- Carries a rotor pod on the outer arm of a cargo drone.
- Measured from the inner end, "up" being the rotor's side:
  - hinge socket, 40.1 mm bore, over the first 43 mm; four M4 screws point in at 36 mm, two level and two 45° above level;
  - pod clamp, 40 mm bore, from 427.5 mm outward; M4 screws at 470.5 and 488.5 mm on both sides;
  - rotor axis at 470.5 mm;
  - a 24 mm lead hole in the clamp's top at 498.5 mm;
  - a lamp's spigot fills the clamp's bore from 513 mm on.
- Two power leads and a signal lead run inside, and a 22.4 mm plug must pass.
- Thrust 265 N up at the rotor axis; rotor torque up to 11 N m.
- Rain and dust. 360 a year.

Both ends want a round 40 mm member with room inside, so this is plain 40 × 2 mm tube in 6061, sawn to 512 mm and drilled in a jig.

The worst bare section is at the mouth of the hinge socket. There 265 N × 427.5 mm = 113 N m, over 2,160 mm³, gives 52 MPa, about a fifth of yield. The rotor end rises some 2.3 mm at that load. The 36 mm bore passes the plug.

The screws enter 4.1 mm holes: four at the hinge, and two on each side at the pod. They keep the tube from turning or sliding if a bond or clamp lets go.

The 24 mm lead hole is the largest cut. It lies outboard of the rotor axis, where thrust no longer bends the tube. It leaves only 1.5 mm of metal before the end, but the clamp surrounds it there.

CAD program (CadQuery, mm):

```python
"""Arm tube."""

from math import cos, radians, sin
import cadquery as cq

MOTOR_R = 942.5
FOLD_R = 467
TUBE_D, TUBE_BORE, TUBE_LENGTH = 40, 36, 512
OUTER_FLOOR = 5
SLEEVE_SCREW_X = 41
TUBE_END = FOLD_R + OUTER_FLOOR + TUBE_LENGTH - MOTOR_R
POD_SCREW_X = (0, 18)
LEAD_X, LEAD_D = 28, 24                      # through tube, clamp and housing; lets the arm plug through


def polar(r, angle):
    return r * cos(radians(angle)), r * sin(radians(angle))


def bore(x, angle, d, depth):
    """A drill pointing at the tube's axis, from its outside; the angle runs from +y towards +z."""
    plane = cq.Plane(origin=(x, *polar(TUBE_D / 2, angle)), xDir=(1, 0, 0), normal=(0, *polar(1, angle)))
    return cq.Workplane(plane).circle(d / 2).extrude(-depth)


TUBE_MOTOR = TUBE_LENGTH - TUBE_END
TUBE_HOLES = [bore(SLEEVE_SCREW_X - OUTER_FLOOR, a, 4.1, 4) for a in (45, 135, 0, 180)]
TUBE_HOLES += [bore(TUBE_MOTOR + LEAD_X, 90, LEAD_D, 8)]
TUBE_HOLES += [bore(TUBE_MOTOR + x, a, 4.1, 4) for a in (180, 0) for x in POD_SCREW_X]

part = cq.Workplane("YZ").circle(TUBE_D / 2).circle(TUBE_BORE / 2).extrude(TUBE_LENGTH)
for hole in TUBE_HOLES:
    part = part.cut(hole)

result = part
```
